Two contactors stand side by side, and only one may ever close. Between them, two of these seesaws, one above the other, let one moving carrier block its neighbour. Sizes are from the pivot.

- Pivot: a fixed bush, 7.92 mm across and 3.4 mm long between its end faces.
- Each carrier has a flat moulded wing, 26 mm wide, centred 80 mm to either side. Open, its underside is 20 mm above the pivot; closing moves it 9 mm down.
- With one carrier closed, the other may move 1 mm. If both try together, each must stop after 5 mm.
- The seesaw passes a slot in each contactor's wall, about 10 mm from the pivot, 5 mm wide and ending 16 mm above it.
- Load: a blocked carrier pushes with an estimated 170 N, shared by the two seesaws.
- Indoors, -20 to +50 °C.
- 1,000 a year.

The blocking follows from one height. The noses stand 15 mm above the pivot, 5 mm under the open wings, so two carriers closing together stop after 5 mm. A carrier that closes fully pushes its nose down 9 - 5 = 4 mm; the other nose rises 4 mm and leaves 1 mm.

The noses are rounded to 7 mm and raised above the arms. The arms slope up toward the hub, so without that rise a wing's inner edge would touch the arm first and upset these figures.

The plate is 3 mm S235, which leaves 0.2 mm of play at either face on the bush and 1 mm a side in the slots. The hub is about 27 mm high and stays under the slot's top when tilted. With 85 N on a nose, the section through the pivot hole sees 85 × 80 / 366 mm³ = 19 MPa, so it hardly bends.

Laser cutting gives the outline. The pivot hole is drilled and reamed to 8 mm, as it sets the play, and the part is tumbled and zinc plated.

The model, in OpenSCAD:

```openscad
// Rocker. A seesaw under a wing of each carrier: only one of them can go home. The pair stops a carrier on its magnet's line of pull, so it does not cock.

$fn = 96;

BAY = 160;
ROCKER_HUB = 28;
ROCKER_NOSE = 14;
ROCKER_RISE = 8;
ROCKER_T = 3;
BUSH_D = 8;
eps = 0.01;

hub = ROCKER_HUB / 2;
nose = ROCKER_NOSE / 2;
crown_r = BAY / 2;                       // rounds the blank over the hub
slope = atan((hub - nose) / (BAY / 2));  // of the arms' edges
steps = 16;

// Arc tangent to both arms' upper edges, from left to right
crown = [for (i = [0 : steps])
    let (a = slope * (2 * i / steps - 1))
    [crown_r * sin(a), hub - crown_r / cos(slope) + crown_r * cos(a)]];

module blank() {
    polygon(concat(
        [[-BAY / 2, -nose], [-BAY / 2, nose]],
        crown,
        [[BAY / 2, nose], [BAY / 2, -nose]],
        [for (p = crown) -p]
    ));
}

module nose_slot() {
    hull()
        for (y = [0, ROCKER_RISE])
            translate([0, y]) circle(d = ROCKER_NOSE);
}

module rocker() {
    difference() {
        linear_extrude(ROCKER_T)
            union() {
                blank();
                for (x = [-BAY / 2, BAY / 2])
                    translate([x, 0]) nose_slot();
            }
        translate([0, 0, -eps])
            cylinder(d = BUSH_D, h = ROCKER_T + 2 * eps);
    }
}

rocker();
```
